A bench instrument of 70 kg has a welded shell of 2 mm sheet steel, which is let down over a flat base plate 12 mm thick. Six of these parts sit on the inside of the shell and rest on the plate; each takes an M5x20 countersunk screw from below, 9 mm in from the wall's inner face, and if the unit is lifted by two corners of the shell one screw may carry 350 N. A seventh, higher on the wall, takes an earth terminal 10 mm across under an M5x8 screw and must give it bare metal; the shell is powder-coated once complete, and 1,050 are needed a year.

The part has to join a thin wall to a screw, so it is a small block of mild steel that welds to the shell. It is laser-cut from 8 mm plate. The screw uses 12 mm of its length in the base and leaves 8 mm in the thread, 1.6 diameters.

The edge against the wall is straight and 26 mm long, for the weld. At 350 N and 9 mm of lever, bending there is 3,150 / (26 x 8² / 6) = 11 MPa. The 2 mm wall is far weaker: the same moment would give 3,150 / (26 x 2² / 6) = 182 MPa in it, and soft sheet steel may yield from 140. So the screw must hold the block flat on the base, which leaves the wall only the pull. About the block's inner edge that takes 350 x 16 / 7 = 800 N; an M5 tightened to 3 N m gives about 3,000 N. The block reaches 7 mm past the hole's centre, which also carries the 5 mm radius of the earth terminal. Its two free corners are rounded to 3 mm.

The M5 threads over the base are drilled 4.2 mm and tapped after welding, through a jig of the base plate, so that weld distortion can't shift them. Those six blocks are laser-cut without the hole, as a tap would follow it. Thread and earth seat are masked when the shell is coated.

The model, in FreeCAD:

```python
"""Housing lug. The origin is on the screw's axis, in the face that rests on the base plate; the wall's inner face is at x = -9."""

import math
import FreeCAD as App
import Part
from FreeCAD import Vector

LUG = 8


def outline(points):
    """A closed face through (u, v) corners; a third number rounds the corner."""
    corners = []
    for k, point in enumerate(points):
        before, here, after = (Vector(p[0], p[1], 0) for p in (points[k - 1], point, points[(k + 1) % len(points)]))
        radius = point[2] if len(point) > 2 else 0
        if radius:
            a, b = (before - here).normalize(), (after - here).normalize()
            half = a.getAngle(b) / 2
            crown = here + (a + b).normalize() * (radius / math.sin(half) - radius)
            corners.append((here + a * (radius / math.tan(half)), crown, here + b * (radius / math.tan(half))))
        else:
            corners.append((here, None, here))
    edges = []
    for (start, crown, end), following in zip(corners, corners[1:] + corners[:1]):
        if crown is not None:
            edges.append(Part.Arc(start, crown, end).toShape())
        if (following[0] - end).Length > 1e-6:
            edges.append(Part.LineSegment(end, following[0]).toShape())
    return Part.Face(Part.Wire(edges))


lug = outline([(-9, -13), (7, -13, 3), (7, 13, 3), (-9, 13)]).extrude(Vector(0, 0, LUG))
hole = Part.makeCylinder(5 / 2, LUG)

result = lug.cut(hole)
Part.show(result)
```
